- Closes the back of a robot's elbow housing over three servo motors, and keeps fine dust off their 400 V plugs.
- Datum: the cover's joint face, depth measured backward; y sideways and z up from the forearm's axis.
- Motors: 60 mm across flats, centred at (-52, 30), (52, 30) and (0, 96), ending at depths of 93, 87 and 79 mm. Connector blocks stand 19 mm further back, and the leads need room behind them.
- Housing rim: 192 mm wide, z = -24 to 139, its upper corners sloping. It carries a flat seal.
- M5 threads at (±80, -16) and (±74, 104).
- Carries no load; comes off for service.
- Indoors, with warm motors inside.
- 1,000 a year.

This is a deep, light box with a flange, in a place where live plugs get warm. PC-ABS of flame class V0 suits that, and at 1,000 a year one moulding replaces a folded and welded box with its own flange.

The cup is 184 mm wide and 155 mm deep. It follows the motors: two below, one above, with sloping shoulders between. With 1.5° of draft it narrows by 4 mm a side toward the back, yet still clears the lower motors by about 2.6 mm where they end. Behind the longest connector block, 40 mm remain for leads.

Walls and flange are 3 mm throughout, with outer and inner corner radii matched, so that it cools evenly. The corner between wall and flange is rounded by 1.5 mm against cracking.

The flange copies the housing's rim. It is widest below and at the sloping corners, where the four 5.5 mm screw holes are, and only 2 to 4 mm wide beside and above the motors.

The part in build123d (millimetres):

```python
"""Rear cover. Its joint face lies at x = 20, with depth toward -x, and the forearm's axis at y = 0, z = 115."""

import math
from build123d import *

def rounded(corners):
    """An outline is a belt round circles (u, v, r), anticlockwise; r < 0 is hollow. This one rounds a polygon."""
    circles = []
    for before, (u, v, r), after in zip(corners[-1:] + corners, corners, corners[1:] + corners):
        a, b = math.atan2(v - before[1], u - before[0]), math.atan2(after[1] - v, after[0] - u)
        r = math.copysign(r, math.sin(b - a))
        k = r / (1 + math.cos(b - a))
        circles.append((u - k * (math.sin(a) + math.sin(b)), v + k * (math.cos(a) + math.cos(b)), r))
    return circles


def mirrored(half):
    return rounded(half + [(-u, v, r) for u, v, r in half[::-1] if u])


def inset(circles, by):
    return [(u, v, r - by) for u, v, r in circles]


def sign(way):
    return -1 if way[0] == "-" else 1


MIDDLE = (0, 0)
DRAFT = math.tan(math.radians(1.5))
CLEAR = {3: 3.4, 4: 4.5, 5: 5.5, 6: 6.6, 8: 9, 10: 11, 12: 13.5, 16: 18.5}
CASE_TOP = [(96, 190, 30), (80, 230, 20), (36, 252, 30), (0, 254, 100)]
MOTOR_CASE = mirrored([(96, 91, 10), *CASE_TOP])
REAR_CUP = mirrored([(92, 107, 10), (92, 182, 14), (38, 250, 14)])
CASE_REAR = 20
REAR_COVER_END, COVER_WALL = -135, 3
REAR_COVER_SCREWS = [(-80, 99), (80, 99), (74, 219), (-74, 219)]


def point(way, spot, height):
    u, v = spot
    return Vector({"X": (height, u, v), "Y": (u, height, v), "Z": (u, v, height)}[way[-1]])


def heading(way):
    return point(way, MIDDLE, sign(way))


def on(way, spot, height, spin=0):
    """The place whose z points along the way."""
    return Location(Plane(point(way, spot, height), point(way, (1, 0), 0), heading(way))) * Rot(0, 0, spin)


def belt(circles):
    """For each circle of an outline: where the belt meets it, the middle of its arc, and where it leaves."""
    normals = [math.atan2(b[1] - a[1], b[0] - a[0]) - math.acos((a[2] - b[2]) / math.dist(a[:2], b[:2])) for a, b in zip(circles, circles[1:] + circles)]
    arcs = []
    for (u, v, r), start, end in zip(circles, normals[-1:] + normals, normals):
        sweep = (end - start) % math.tau if r > 0 else -((start - end) % math.tau)
        arcs.append([(u + r * math.cos(start + sweep * k), v + r * math.sin(start + sweep * k)) for k in (0, 0.5, 1)])
    return arcs


def outline(axis, circles, height):
    arcs = [[point(axis, spot, height) for spot in arc] for arc in belt(circles)]
    return Face(Wire([edge for arc, after in zip(arcs, arcs[1:] + arcs) for edge in (Edge.make_three_point_arc(*arc), Edge.make_line(arc[2], after[0]))]))


def plate(axis, circles, start, end, mode=Mode.ADD):
    extrude(outline(axis, circles, start), abs(end - start), dir=point(axis, MIDDLE, end - start).normalized(), mode=mode)


def lofted(axis, sections, edges=(0, 0), smooth=False, mode=Mode.ADD):
    """A body through (outline, height) sections; edges: the radii round its first and last face."""
    body = Solid.make_loft([outline(axis, circles, height).outer_wire() for circles, height in sections], not smooth)
    for (_, height), r in zip((sections[0], sections[-1]), edges):
        if r:
            body = body.fillet(r, [e for e in body.edges() if all(abs((e @ t).dot(heading(axis)) - height) < 1e-4 for t in (0, 1))])
    add(body, mode=mode)


def drafted(axis, circles, heights, parting, edges=(0, 0), draft=DRAFT, mode=Mode.ADD):
    """One outline, full size at the parting and drawn in from there."""
    lofted(axis, [(inset(circles, abs(h - parting) * draft), h) for h in heights], edges, mode=mode)


def rods(axis, spots, d, start, end, mode=Mode.ADD):
    add([Solid.make_cylinder(d / 2, abs(end - start), Plane(on("+" + axis[-1], spot, min(start, end)))) for spot in spots], mode=mode)


def holes(axis, spots, d, start, end):
    rods(axis, spots, d, start, end, Mode.SUBTRACT)


def flange_root(cover, axis, height):
    """Rounds the corner between a moulded cover's wall and the top of its flange by half the wall."""
    top = next(face for face in cover.faces().filter_by(GeomType.PLANE) if abs(face.center().dot(heading(axis)) - height) < 1e-4)
    fillet(top.inner_wires()[0].edges(), COVER_WALL / 2)


with BuildPart() as cover:
    drafted("X", REAR_CUP, (CASE_REAR, REAR_COVER_END), CASE_REAR, (0, 9))
    plate("X", MOTOR_CASE, CASE_REAR, CASE_REAR - COVER_WALL)
    flange_root(cover, "X", CASE_REAR - COVER_WALL)
    drafted("X", inset(REAR_CUP, COVER_WALL), (CASE_REAR, REAR_COVER_END + COVER_WALL), CASE_REAR, (0, 6), mode=Mode.SUBTRACT)
    holes("X", REAR_COVER_SCREWS, CLEAR[5], CASE_REAR - COVER_WALL, CASE_REAR)

result = cover.part
```
